- A control box hangs between two welded brackets. To let it in, one end has about 2 mm of play, and this part fills it before the bolts are tightened.
- Datum: the bracket's inner vertical edge, at its lower end. The bracket's face is 50 wide and 145 high.
- Two M8 bolts pass through it, 27.5 mm from the edge, at heights of 35 and 110.
- The bolts are already started when the part goes in, from behind the bracket. There are 100 mm free behind the edge, but the box's end wall runs on over that length, so only the bracket's side of the gap is open to the hand there.
- The gap differs from cart to cart, from about 0.5 to 3 mm.
- It is handled bare-handed, and may have to come out again.
- 120 a year.

Because the bolts are already in place, the shim can't have closed holes. It gets two open slots, 9 mm wide and rounded at their ends, which slide over both bolts until they bottom on them.

The plate is 70 × 115. Of its width, 45 mm lies behind the bracket's face, where the bolts clamp it. The other 25 mm stands out behind the edge as a grip. A flat grip would do for pushing the shim in, but not for drawing it out: it lies against the box's end wall, and fingers reach only one of its faces. So the grip ends in an upstand 20 mm high, bent square and away from the box. Between it and the bracket's edge there are 23 mm, enough for a fingertip, and the thumb goes behind it.

I cut it by laser from galvanised sheet, nominally 2 mm, and bend the upstand on a press brake. Other sheet from 0.5 to 3 mm, cut to the same outline and bent likewise, suits the other gaps, so fitting is a matter of picking one. Zinc needs no paint, which would add thickness to the gap being filled. Corners are rounded to 4 mm, and tumbling takes off the sharp edges before the sheet is bent.

The part in FreeCAD (millimetres):

```python
"""Hanger shim. Its slots slide over the hanger's bolts before these are tightened; its grip stands out behind the hanger, and ends in an upstand to draw it out by. The box lies toward +z."""

import FreeCAD as App
import Part
from FreeCAD import Vector

HANGER_LEG, HANGER_T, HANGER_L, HANGER_END = 50, 5, 145, 35
HANGER_SHIM_W, HANGER_SHIM_L, HANGER_SHIM_T, HANGER_SHIM_GRIP = 70, 115, 2, 25  # picked from 0.5 to 3 to fill the play that is left
HANGER_SHIM_UPSTAND, BEND_R = 20, 2
CLEAR = {4: 4.5, 5: 5.5, 6: 6.6, 8: 9, 10: 11, 16: 17.5, 20: 22}
ANGLE_HOLE_AT = (HANGER_LEG + HANGER_T) / 2
HANGER_HOLES = [(ANGLE_HOLE_AT, up) for up in (HANGER_END, HANGER_L - HANGER_END)]

y0 = (HANGER_L - HANGER_SHIM_L) / 2
shim = Part.makeBox(HANGER_SHIM_W, HANGER_SHIM_L, HANGER_SHIM_T, Vector(-HANGER_SHIM_GRIP, y0, 0))
# the upstand, away from the box
upstand = Part.makeBox(HANGER_SHIM_T, HANGER_SHIM_L, HANGER_SHIM_UPSTAND,
                       Vector(-HANGER_SHIM_GRIP, y0, -HANGER_SHIM_UPSTAND))
shim = shim.fuse(upstand).removeSplitter()

# the free corners of plate and upstand: the only edges as short as the sheet is thick
shim = shim.makeFillet(4, [e for e in shim.Edges if abs(e.Length - HANGER_SHIM_T) < 1e-6])

# inside and outside of the bend
for x, z, radius in ((-HANGER_SHIM_GRIP + HANGER_SHIM_T, 0, BEND_R),
                     (-HANGER_SHIM_GRIP, HANGER_SHIM_T, BEND_R + HANGER_SHIM_T)):
    middle = Vector(x, HANGER_L / 2, z)
    shim = shim.makeFillet(radius, [e for e in shim.Edges if (e.CenterOfMass - middle).Length < 1e-4])

# slots, open at the edge away from the grip
for x, y in HANGER_HOLES:
    shim = shim.cut(Part.makeCylinder(CLEAR[8] / 2, HANGER_SHIM_T, Vector(x, y, 0)))
    shim = shim.cut(Part.makeBox(HANGER_SHIM_W, CLEAR[8], HANGER_SHIM_T, Vector(x, y - CLEAR[8] / 2, 0)))

result = shim.removeSplitter()
Part.show(result)
```
